Two of these go on top of each talking toy, so plan for 100,000 a year. A child presses the button, and it works a small switch underneath.

The button's axis is vertical, 16.5 mm from the body's axis. z = 0 is the lower end of its guide in the dome. The guide's bore is 13.2 mm there and 13.0 at the surface. A keyway 2.4 mm wide and 2.5 high starts at z 0, 90 degrees anticlockwise from the outward direction, seen from above.

The dome's surface is a ball of 49 mm radius, centred on the body's axis at z −39.5. The button should follow it and be just felt by a finger. The switch's plunger, 3.5 mm across, ends at z −1.7, needs 1.6 N and moves 0.25 mm. The button mustn't fall out or hold the switch down. Below the guide there is room for 16 mm across.

The top is a slice of a ball away from its crown, so it slopes, and a turned button would stand out on one side. A key 2 mm wide holds it square in the keyway.

I mould it in ABS, with 1.6 mm walls above the guided part. The top stands 0.4 mm proud of the dome, with its edge rounded by 0.7 mm. The visible part is a little narrower than the guided part below, which is 12.6 mm across and does the guiding.

A flange, 14.6 mm across and 1.2 thick, can't pass the guide, so the button is trapped. It rests on the switch with the flange 0.3 mm below its seat. Only the button's own weight then bears on the plunger.

A central pin, 2.4 mm at its tip, reaches down to the plunger. The gate is on the flange's edge, out of sight.

CAD program (CadQuery, mm):

```python
"""Side button. z = 0 is the top of its flange, which rests 0.3 mm below the guide's lower end, the brief's z = 0; +x points outward."""

import math
import cadquery as cq

THIN = 1.6  # webs and inner parts
DRAFT = 1
FINE_DRAFT = 0.75  # bosses and bores
HEIGHT, HEAD_R = 154, 49  # a ball on a cone
BUTTON_PITCH, BUTTON_HOLE, BUTTON_D, BUTTON_PROUD = 16.5, 12.9, 11.2, 0.4
BUTTON_SEAT, BUTTON_FLANGE_D, BUTTON_FLANGE_T, BUTTON_KEY = 144.5, 14.6, 1.2, 2
BUTTON_PLAY = 0.3  # a cap rests on its switch, this far under its seat
TACT_H = 5


def lean(height, draft=DRAFT):
    return abs(height) * math.tan(math.radians(draft))


BUTTON_BOARD_Z = BUTTON_SEAT - BUTTON_FLANGE_T - 0.5 - TACT_H
BUTTON_Z = BUTTON_SEAT - BUTTON_PLAY


def taper(d, root, tip, draft=FINE_DRAFT):
    """A round post or hole along z, d across at its tip and wider at its root."""
    start, direction = cq.Vector(0, 0, root), cq.Vector(0, 0, tip - root)
    if not draft:
        post = cq.Solid.makeCylinder(d / 2, abs(tip - root), start, direction)
    else:
        post = cq.Solid.makeCone(d / 2 + lean(tip - root, draft), d / 2, abs(tip - root), start, direction)
    return cq.Workplane(obj=post)


def crown(inset):
    """The head's ball, or the one that lies inset inside it, as seen from the button."""
    return (
        cq.Workplane("XY")
        .sphere(HEAD_R - inset)
        .rotate((0, 0, 0), (0, 0, 1), 90)  # keeps the ball's seam clear of the cap
        .translate((-BUTTON_PITCH, 0, HEIGHT - HEAD_R - BUTTON_Z))
    )


cap = (
    taper(BUTTON_D, 0, 12, DRAFT)
    .intersect(crown(-BUTTON_PROUD))
    .faces("%SPHERE")
    .edges()
    .fillet(0.7)
)
cap = cap.union(taper(BUTTON_HOLE - 0.3, 0, 2.8 + BUTTON_PLAY))
cap = cap.union(taper(BUTTON_FLANGE_D, 0, -BUTTON_FLANGE_T, 0))

key = (
    cq.Workplane("XY", origin=(0, BUTTON_HOLE / 2 - 0.2, 0))
    .box(BUTTON_KEY, 1.8, 2.2, centered=(True, True, False))
)
cap = cap.union(key)

cavity = taper(BUTTON_D - 2 * THIN, -BUTTON_FLANGE_T, 12, DRAFT).intersect(crown(THIN - BUTTON_PROUD))
cap = cap.cut(cavity)

pin = taper(2.4, 12, BUTTON_BOARD_Z + TACT_H - BUTTON_Z).intersect(crown(0.5))  # the pin on the switch
cap = cap.union(pin)

result = cap
```
